Every wheel of a six-figure counter carries a toothed disc by which a common pawl pushes it on 36 degrees at a time, with up to 12 N. The disc sits on a nave 8.96 mm across and 1.9 mm long, whose end must stay proud, and is fixed by two 1.9 mm brass pegs at x 0, y 8 and x −7, y −4 mm from the axis; the wheel is 28 mm over its type. The pawl's fingers sweep a 13.4 mm radius about a pivot at x 13, y −13.5, each 5.5 degrees further out than the last, so teeth must be shallow enough for the next finger to pass, yet once a turn the disc must let the pawl fall far enough for the sixth finger to engage. 3,000 a year, oiled.

The fingers strike the same edges for years, so the disc is C45, laser cut, hardened and ground flat. It is 1.8 mm thick, 0.1 mm less than the nave, so the next wheel runs on the nave.

Neighbouring fingers are 13.4 × 5.5 × π / 180 = 1.3 mm apart. Teeth 0.8 mm deep, on a 12.8 mm tip radius, therefore leave the next finger 0.5 mm clear.

The sixth finger lies 5 × 5.5 = 27.5 degrees behind the first. One notch is therefore cut 6.8 mm deep, to about 6 mm from the axis, and lets the pawl fall about 29 degrees. Its driving face is an arc of 13.4 mm radius, to follow the finger's sweep. Nearly 1.4 mm of metal is left to the 9.1 mm bore.

The 2 mm peg holes are countersunk to 2.8 mm for riveting. With the countersinks outward, their uneven spacing lets the disc on one way only.

CAD program (OpenSCAD, mm):

```openscad
// Ratchet.

$fn = 96;

SEAM = 0.05; // added to the nave's nominal radius, so that the bore slips over it
RIVET = 0.4; // depth of the countersink that a tenon is riveted into
NAVE_D = 9;
PEG_D = 2;
PEGS = [[0, 8], [-7, -4]];
RATCHET_R = 12.8;
RATCHET_ROOT = 12;
RATCHET_T = 1.8;
RATCHET_TOOTH = [[RATCHET_ROOT, 0], [RATCHET_R, 0], [12.2, 28]]; // radius and angle
DEEP_NOTCH = [[RATCHET_ROOT, 0], [5.6, -2.1], [4.9, -3.4], [13, -7.2]];
FIGURES = 10;
STEP = 360 / FIGURES;
FINGER_R = 13.4;
EPS = 0.01;

function polar(r, angle) = [r * cos(angle), r * sin(angle)];

// points of the counterclockwise minor arc from a to b, both ends included
function arc(a, b, r, steps = 16) =
    let (
        chord = b - a,
        half = asin(norm(chord) / 2 / r),
        normal = [-chord[1], chord[0]] / norm(chord),
        centre = (a + b) / 2 + normal * r * cos(half),
        start = atan2(a[1] - centre[1], a[0] - centre[0])
    )
    [
        a,
        for (i = [1 : steps - 1]) centre + polar(r, start + 2 * half * i / steps),
        b
    ];

// the deep notch's face follows the fingers' sweep
module notch() {
    polygon(concat(
        arc(DEEP_NOTCH[0], DEEP_NOTCH[1], FINGER_R),
        [DEEP_NOTCH[2], DEEP_NOTCH[3]]
    ));
}

module peg_hole() {
    translate([0, 0, -EPS])
        cylinder(h = RATCHET_T + 2 * EPS, d = PEG_D);
    translate([0, 0, RATCHET_T - RIVET - EPS])
        cylinder(h = RIVET + 2 * EPS, r1 = PEG_D / 2 - EPS, r2 = PEG_D / 2 + RIVET + EPS);
}

module ratchet() {
    difference() {
        linear_extrude(height = RATCHET_T)
            difference() {
                polygon([
                    for (n = [0 : FIGURES - 1], p = RATCHET_TOOTH)
                        polar(p[0], p[1] + n * STEP)
                ]);
                circle(r = NAVE_D / 2 + SEAM);
                notch();
            }
        for (p = PEGS)
            translate(p)
                peg_hole();
    }
}

ratchet();
```
